Carrying one finger of a gripper, this jaw slides 4 mm outward along X in an aluminium T-guide: bar 23.5 wide at Z 6 to 16.5, stem 13, the edges between them chamfered 0.4, ending at X 40, all from the centre of the housing's underside with the jaw closed. A wedge drives it by a T-hook, 8 wide with 0.3 chamfers on a 3.4 neck, leaning 20° inward going down, with faces at X 10.2 and 13.7 and core at 6.7 at Z 16.5. The finger bolts on at Z −1 by M5 screws at X 18.5 and 30.5 in 7 mm sleeves 4 long, beside a cover reaching X 13.25; a switch cam enters from outside on a 12.6 dovetail, 76°, base Z 10.8, with an M2 screw and 3.6 spring at Z 13.5, seated at X 22, and an M3 lock screw at X 37.2. Loads are 450 N along X, or 900 N if this jaw alone touches, 600 N along Z, 90 N m about Y and 30 N m about X, in dust; 1,600 yearly.

Two demands meet here: a hard recess for the hook and tough threads for the finger. 16MnCr5 gives both, case-hardened only at the inner end, with threads and sleeve seats protected. The jaw is milled and its recess broached; guides and slopes are then ground.

It uses the guide's whole length out to X 40, to spread the 90 N m. Guide faces have 0.04 mm of play a side before the housing is anodised; the stem stands 0.2 clear, so it does not guide. The recess is 8.4 wide, which leaves 2.1 mm of wall in the stem, with R0.5 in its corners.

Only a pad from X 13.5 to 35.5 comes down to the finger. The rest stays higher, and the nose passes over the cover. Sleeve seats of 6.98 hold the sleeves tight, half sunk.

The M5 drillings stop 10.4 deep, because the outer one ends 0.6 mm below the cam's dovetail.

The part in FreeCAD (millimetres):

```python
"""Base jaw. The right jaw, closed, in the housing's coordinates."""

import FreeCAD as App
import Part
from FreeCAD import Vector
from math import cos, radians, tan

PITCH = {2: 0.4, 2.5: 0.45, 3: 0.5, 4: 0.7, 5: 0.8}
DRILL_POINT = 140
LEAD_IN = 0.3
ROOT_RADIUS = 0.5  # in the loaded inside corners of jaw and wedge
# Taps: metric size, depth of the thread, depth of the core hole
WEDGE_ANGLE = 20  # from the vertical
SLOPE, COS = tan(radians(WEDGE_ANGLE)), cos(radians(WEDGE_ANGLE))
LENGTH = 80
STEM_WIDTH, CROSSBAR_WIDTH = 13, 23.5
LEDGE_Z, ROOF_Z = 6, 16.5
CORE_X, NECK_X, HOOK_X = 6.7, 10.2, 13.7  # the wedge's three slopes, at ROOF_Z
NECK_WIDTH = 3.4
HOOK_WIDTH = 8
GUIDE_GAP = 0.04  # a side, before anodising; the jaws are ground to match their housing
HOOK_GAP = 0.04  # a side, on the ground slopes
FREE_GAP = 0.2  # a side, on faces that do not guide
JAW_TOP_Z, JAW_LEAD_IN = ROOF_Z - GUIDE_GAP, 0.5
JAW_LIP_Z = 3
JAW_NOSE_Z, FINGER_Z = 0.3, -1
SLOT_WIDTH, RECESS_WIDTH = NECK_WIDTH + 2 * ROOT_RADIUS, HOOK_WIDTH + 2 * FREE_GAP
RECESS_LEAD_IN = 0.4
PAD_FROM, PAD_TO = 13.5, 35.5
FINGER_HOLE_XS, FINGER_TAP = (18.5, 30.5), (5, 9, 10.4)
SLEEVE_LENGTH = 4
SLEEVE_SEAT_D, SLEEVE_SEAT_DEPTH = 6.98, SLEEVE_LENGTH / 2  # tight in the jaw
DOVETAIL_WIDTH, DOVETAIL_ANGLE, DOVETAIL_Z = 12.7, 76, 10.8
DOVETAIL_END_X = 28.5
CAM_SCREW_Z = 13.5
CAM_SEAT_X, CAM_SEAT_D, CAM_TAP = 22, 4, (2, 7, 7.8)  # the cam spring's seat and the setting thread
CAM_LOCK_X, CAM_LOCK_Z, CAM_LOCK_TAP = 37.2, 12.6, (3, 7.5, 8.5)
DOVETAIL_SLOPE = tan(radians(90 - DOVETAIL_ANGLE))


def core_d(d):
    """Tap drill for a coarse thread."""
    return round(d - PITCH[d], 2)


def point_length(d):
    return d / 2 / tan(radians(DRILL_POINT / 2))


def flat_hole(d, depth, mouth, inward):
    return Part.makeCylinder(d / 2, depth, mouth, inward)


def drilled_hole(d, depth, mouth, inward):
    point = Part.makeCone(d / 2, 0, point_length(d), mouth + inward * depth, inward)
    return [flat_hole(d, depth, mouth, inward), point]


def countersink(d, down_to, mouth, inward):
    return Part.makeCone(d / 2, down_to / 2, (d - down_to) / 2, mouth, inward)


def lead_in(d, mouth, inward, size=LEAD_IN):
    return countersink(d + 2 * size, d - 0.2, mouth, inward)


def tapped_hole(tap, mouth, inward, chamfered=True):
    d, thread, drilled = tap
    tools = drilled_hole(core_d(d), drilled, mouth, inward)
    tools.append(flat_hole(d, thread, mouth, inward))
    if chamfered:
        tools.append(lead_in(d, mouth, inward, 0.1))
    return tools


def round_long_edges(box, radius):
    longest = max(e.Length for e in box.Edges)
    return box.makeFillet(radius, [e for e in box.Edges if abs(e.Length - longest) < 1e-6])


def rounded_rectangle(length, width, radius, center):
    x, y = length / 2 - radius, width / 2 - radius
    arcs = []
    for i, (cx, cy) in enumerate([(x, y), (-x, y), (-x, -y), (x, -y)]):
        arcs.append(Part.makeCircle(radius, center + Vector(cx, cy, 0), Vector(0, 0, 1), 90 * i, 90 * (i + 1)))
    edges = []
    for arc, following in zip(arcs, arcs[1:] + arcs[:1]):
        start = arc.valueAt(arc.LastParameter)
        stop = following.valueAt(following.FirstParameter)
        edges += [arc, Part.makeLine(start, stop)]
    return Part.Wire(edges)


JAW_END_X = CORE_X + FREE_GAP
JAW_CLAW_X = NECK_X - HOOK_GAP
JAW_BACK_X = HOOK_X + HOOK_GAP


def slope_x(x, z):
    """Where a slope that leaves the roof at x passes the height z."""
    return x - (ROOF_Z - z) * SLOPE


JAW_LEAD_X = slope_x(JAW_END_X, JAW_TOP_Z - JAW_LEAD_IN)
RECESS_X, RECESS_LENGTH = (JAW_CLAW_X + JAW_BACK_X) / 2, JAW_BACK_X - JAW_CLAW_X

end = LENGTH / 2
flank_y = CROSSBAR_WIDTH / 2 - GUIDE_GAP
side = [(slope_x(JAW_END_X, JAW_NOSE_Z), JAW_NOSE_Z), (PAD_FROM, JAW_NOSE_Z), (PAD_FROM, FINGER_Z), (PAD_TO, FINGER_Z),
        (PAD_TO, JAW_LIP_Z), (end, JAW_LIP_Z), (end, JAW_TOP_Z), (JAW_LEAD_X + JAW_LEAD_IN, JAW_TOP_Z),
        (JAW_LEAD_X, JAW_TOP_Z - JAW_LEAD_IN)]
outline = Part.makePolygon([Vector(x, -flank_y, z) for x, z in side + side[:1]])
jaw = Part.Face(outline).extrude(Vector(0, 2 * flank_y, 0))
pad = [Vector(PAD_FROM, 0, JAW_NOSE_Z), Vector(PAD_TO, 0, JAW_LIP_Z)]
jaw = jaw.makeFillet(ROOT_RADIUS, [e for e in jaw.Edges if any((e.CenterOfMass - p).Length < 0.01 for p in pad)])

# Lead-ins on the flanks, then the stem
tilt = App.Rotation(Vector(0, 1, 0), WEDGE_ANGLE)
along_end = App.Placement(Vector(JAW_END_X, 0, ROOF_Z), tilt).toMatrix()
for y in (-flank_y, flank_y):
    corners = [(JAW_LEAD_IN, y), (0, y + JAW_LEAD_IN), (-JAW_LEAD_IN, y), (0, y - JAW_LEAD_IN), (JAW_LEAD_IN, y)]
    diamond = Part.Face(Part.makePolygon([Vector(cx, cy, -ROOF_Z) for cx, cy in corners]))
    jaw = jaw.cut(diamond.extrude(Vector(0, 0, 2 * ROOF_Z)).transformed(along_end))
for y in (-(STEM_WIDTH - FREE_GAP), STEM_WIDTH - FREE_GAP):
    beside = Part.makeBox(end, STEM_WIDTH, 2 * LEDGE_Z, Vector(0, y - STEM_WIDTH / 2, GUIDE_GAP - LEDGE_Z))
    jaw = jaw.cut(round_long_edges(beside, ROOT_RADIUS))

# Oblique T-recess for the wedge hook, with a lead-in round its mouth
slot = Part.makeBox(RECESS_X * COS, SLOT_WIDTH, 4 * ROOF_Z, Vector(0, -SLOT_WIDTH / 2, -2 * ROOF_Z))
recess = Part.makeBox(RECESS_LENGTH * COS, RECESS_WIDTH, 4 * ROOF_Z,
                      Vector(JAW_CLAW_X * COS, -RECESS_WIDTH / 2, -2 * ROOF_Z))
recess = round_long_edges(recess, ROOT_RADIUS)
along_hook = App.Placement(Vector(0, 0, ROOF_Z), tilt).toMatrix()
jaw = jaw.cut(slot.fuse(recess).transformed(along_hook))
mouth = Vector(slope_x(RECESS_X, JAW_NOSE_Z), 0, JAW_NOSE_Z)
lower = rounded_rectangle(RECESS_LENGTH + 2 * RECESS_LEAD_IN, RECESS_WIDTH + 2 * RECESS_LEAD_IN,
                          ROOT_RADIUS + RECESS_LEAD_IN, mouth)
upper = rounded_rectangle(RECESS_LENGTH - 2 * RECESS_LEAD_IN, RECESS_WIDTH - 2 * RECESS_LEAD_IN,
                          ROOT_RADIUS - RECESS_LEAD_IN, mouth + Vector(0, 0, 2 * RECESS_LEAD_IN))
jaw = jaw.cut(Part.makeLoft([lower, upper], True, True))

# Finger face: M5 threads under the centring sleeves
holes = []
for x in FINGER_HOLE_XS:
    mouth, inward = Vector(x, 0, FINGER_Z), Vector(0, 0, 1)
    holes += tapped_hole(FINGER_TAP, mouth, inward, chamfered=False)
    holes.append(flat_hole(SLEEVE_SEAT_D, SLEEVE_SEAT_DEPTH, mouth, inward))
    holes.append(lead_in(SLEEVE_SEAT_D, mouth, inward))

# Dovetail, spring seat, setting thread and locking thread for the cam
depth, wide = JAW_TOP_Z - DOVETAIL_Z, DOVETAIL_WIDTH / 2
narrow = wide - depth * DOVETAIL_SLOPE
dovetail = [(-wide, DOVETAIL_Z), (wide, DOVETAIL_Z), (narrow, JAW_TOP_Z), (-narrow, JAW_TOP_Z), (-wide, DOVETAIL_Z)]
dovetail = Part.Face(Part.makePolygon([Vector(DOVETAIL_END_X, y, z) for y, z in dovetail]))
jaw = jaw.cut(dovetail.extrude(Vector(end - DOVETAIL_END_X, 0, 0)))
jaw = jaw.cut(Part.makeCone(wide, narrow, depth, Vector(DOVETAIL_END_X, 0, DOVETAIL_Z)))
holes.append(flat_hole(CAM_SEAT_D, end - CAM_SEAT_X, Vector(end, 0, CAM_SCREW_Z), Vector(-1, 0, 0)))
holes += tapped_hole(CAM_TAP, Vector(CAM_SEAT_X, 0, CAM_SCREW_Z), Vector(-1, 0, 0), chamfered=False)
holes += tapped_hole(CAM_LOCK_TAP, Vector(CAM_LOCK_X, -flank_y, CAM_LOCK_Z), Vector(0, 1, 0))
for hole in holes:
    jaw = jaw.cut(hole)

result = jaw.removeSplitter()
Part.show(result)
```
